Behind a welding robot's base, a steel plate full of connectors closes a window in the iron casting. Dust and splashed water must stay out (IP54), and so must the odd drop of gear grease that is drained beside it. The plate comes off two or three times a year for a new battery. Design the seal between plate and casting.

All sizes are from the window's centre. The window is 144 × 86 mm with 12 mm corners, in a milled face that extends at least 90 mm to each side and 60 mm up and down. Over the seal the plate is 4 mm thick and 176 × 114 mm with 5 mm corners; halfway up one side a tab, 48 mm wide, runs on outward with the welding socket. Six M5 screws pass at x −79, 0 and 79, y ±50. The plate's connectors are set for a gap of 0.8 mm. Quantity: 400 a year, one per robot.

With a milled face, a stiff plate and six screws, a flat die-cut sheet can keep out splashes. I choose closed-cell nitrile sponge, 1.5 mm thick: nitrile because of the grease, and sponge because it closes to the 0.8 mm gap under about 1 kN.

Solid rubber, 1 mm thick for a squeeze of a fifth, would miss that squeeze. A band so wide and thin, gripped by both faces, needs some 40 MPa, or 300 kN over the 7,600 mm² under the plate, and six M5 screws give about 36 kN. The plate would stop near 1 mm and hardly press midway between the side screws, which are 100 mm apart. The sponge pushes back with only some 2 N on each millimetre of the side bands. Even a strip of the plate no wider than the band bows by less than 0.2 mm under that, so midway the sponge is still squeezed by a third.

The screws alone would crush the sponge. I ask the plate's designer for six steel rings, 8 mm across, 5.5 mm in the bore and 0.8 mm thick, glued round the holes on the plate's back. They set the gap, and the sheet's holes are 8.5 mm to clear them.

It is 178 × 116 mm, 1 mm larger than the plate on each side, except where the tab covers it. The narrow edge that shows tells the fitter that the seal is in place and not folded, and it still lies on the casting's face.

The opening repeats the window exactly, 144 × 86 mm with 12 mm corners, so nothing hangs into the space where leads are pulled out with the plate. That leaves a band 15 to 17 mm wide. Its narrowest sponge is beside the middle screws: 2.75 mm between an 8.5 mm hole and the opening.

The sheet has an adhesive back and is stuck to the plate, with its holes round the rings. The screws can't hold it while the plate is offered up, as 8.5 mm holes are too loose for that: it would sag 1.75 mm and be caught under the rings.

The model, in CadQuery, shows the sheet before it is squeezed, without the rings, which belong to the plate:

```python
"""Panel gasket."""

import cadquery as cq

GASKET = 1.5  # closed-cell nitrile sponge with an adhesive back, free
RING_HOLE = 8.5  # clears the 8 mm steel rings on the plate's back, which set the gap
PANEL_W = 176
PANEL_H = 114
WINDOW = (144, 86, 12)
PANEL_BOLTS = [(x, y) for x in (-79, 0, 79) for y in (-50, 50)]


def oblong(w, h, r):
    return cq.Sketch().rect(w, h).vertices().fillet(r).reset()


result = (
    cq.Workplane("XY")
    .placeSketch(oblong(PANEL_W + 2, PANEL_H + 2, 5))
    .extrude(GASKET)
    .cut(cq.Workplane("XY").pushPoints(PANEL_BOLTS).circle(RING_HOLE / 2).extrude(GASKET))
    .cut(cq.Workplane("XY").placeSketch(oblong(*WINDOW)).extrude(GASKET))
)
```
